A robot's two drives hang on a hinged arm, pressed down by a coil spring. When the robot is lifted, something inside the spring must catch the arm.

- Datum: the part's flat seat on the arm, 258.5 mm behind the hinge and 15.9 mm above it. An M6 screw comes up through the seat and enters 15 mm.
- Spring: 36.6 mm inside diameter.
- A fixed plate lies above: underside at 66 mm, top at 70.3 mm, with a slot 11 mm wide and 22 mm long. The slot runs from 8.5 mm on the hinge's side of the part's axis to 13.5 mm beyond it.
- Above the plate, a soft washer 25 × 3 mm with a 9.7 mm bore must land when the arm has dropped 4.5°. A 1.5 mm steel washer and an M6 screw hold it.
- The arm also rises 1.6°; nothing may touch the plate then.
- Pull when hanging: about 270 N.
- One per robot, 12 a year.

Everything here is round and on one axis, so it is a turned part. Free-cutting steel suits the two tapped ends, and zinc protects it.

The length follows from the hinge. At 4.5° the far edge of the washer, 271 mm from the hinge, has to land on the plate's top, 86.2 mm above the hinge: 86.2 / cos 4.5° + 271 × tan 4.5° = 107.8 mm. Less the 15.9 mm up to the seat, plus 3 mm of washer, that makes 94.9 mm.

The stem is 10 mm, which passes the 11 mm slot and grips the soft washer's 9.7 mm bore. Round the M6 thread about 50 mm² of steel remain, so 270 N means some 5 MPa of tension. The washer lands on its far edge, though, 12.5 mm off the axis: 270 × 12.5 = 3375 N mm, on a section modulus of 85 mm³, adds about 40 MPa of bending. That is under 50 MPa in all, and the steel yields at well over 200 MPa.

Below, I leave the bar at its stock 19.05 mm for a broad foot. This shoulder ends at 52 mm; when the arm rises it still clears the plate by more than 6 mm. The threads are 18 mm deep below and 14 mm above.

CAD program (build123d, mm):

```python
"""Spring guide. The washers on its stem catch the arms when the wheels hang."""

import math
from build123d import *

PLATE = 4.76
HEAVY = 6.35
TUBE_H = 19.05
FLOOR_Z = 128  # top of the castors
FRAME_Z = FLOOR_Z + PLATE
FRAME_TOP = FRAME_Z + TUBE_H
PIVOT_Y = -172.5
PIVOT_Z = 91
SPRING_Y = 86
ARM_Z, SEAT_Z = PIVOT_Z + TUBE_H / 2, FRAME_TOP + TUBE_H
DROOP = 4.5  # degrees: the wheels sink 14 mm; a 20 mm step under a castor, or the foot of a 1 : 10 ramp, asks for 12.5
GUIDE_D = 19.05
GUIDE_STEM = 10
GUIDE_SHOULDER = 52
REBOUND_WASHER = (GUIDE_STEM - 0.3, 25, 3)
REBOUND_Z = PIVOT_Z + (SEAT_Z + HEAVY - PIVOT_Z) / math.cos(math.radians(DROOP)) + (SPRING_Y + REBOUND_WASHER[1] / 2 - PIVOT_Y) * math.tan(math.radians(DROOP))
GUIDE_Z = ARM_Z + HEAVY
GUIDE_L = REBOUND_Z + REBOUND_WASHER[2] - GUIDE_Z
GUIDE_THREADS = (18, 14)
PITCH = {3: 0.5, 4: 0.7, 5: 0.8, 6: 1, 8: 1.25}
UP, DOWN = (Align.CENTER, Align.CENTER, Align.MIN), (Align.CENTER, Align.CENTER, Align.MAX)


def at(point, way=(0, 0, 1), across=None):
    """A place at a point, its z along way."""
    return Location(Plane(Vector(point), x_dir=across, z_dir=way))


def tapped(d, depth):
    """A blind tapped hole, from z = 0 down."""
    with BuildPart() as hole:
        Cylinder(d / 2, depth, align=DOWN)
        Cylinder(round(d - PITCH[d], 1) / 2, depth + 3 * PITCH[d], align=DOWN)
    return hole.part


with BuildPart() as guide:
    Cylinder(GUIDE_D / 2, GUIDE_SHOULDER, align=UP)
    Cylinder(GUIDE_STEM / 2, GUIDE_L, align=UP)
    chamfer(guide.edges().filter_by(GeomType.CIRCLE).filter_by(lambda e: e.radius > GUIDE_STEM / 2 + 1), 0.5)
    with Locations(at((0, 0, 0), (0, 0, -1))):
        add(tapped(6, GUIDE_THREADS[0]), mode=Mode.SUBTRACT)
    with Locations((0, 0, GUIDE_L)):
        add(tapped(6, GUIDE_THREADS[1]), mode=Mode.SUBTRACT)

result = guide.part
```
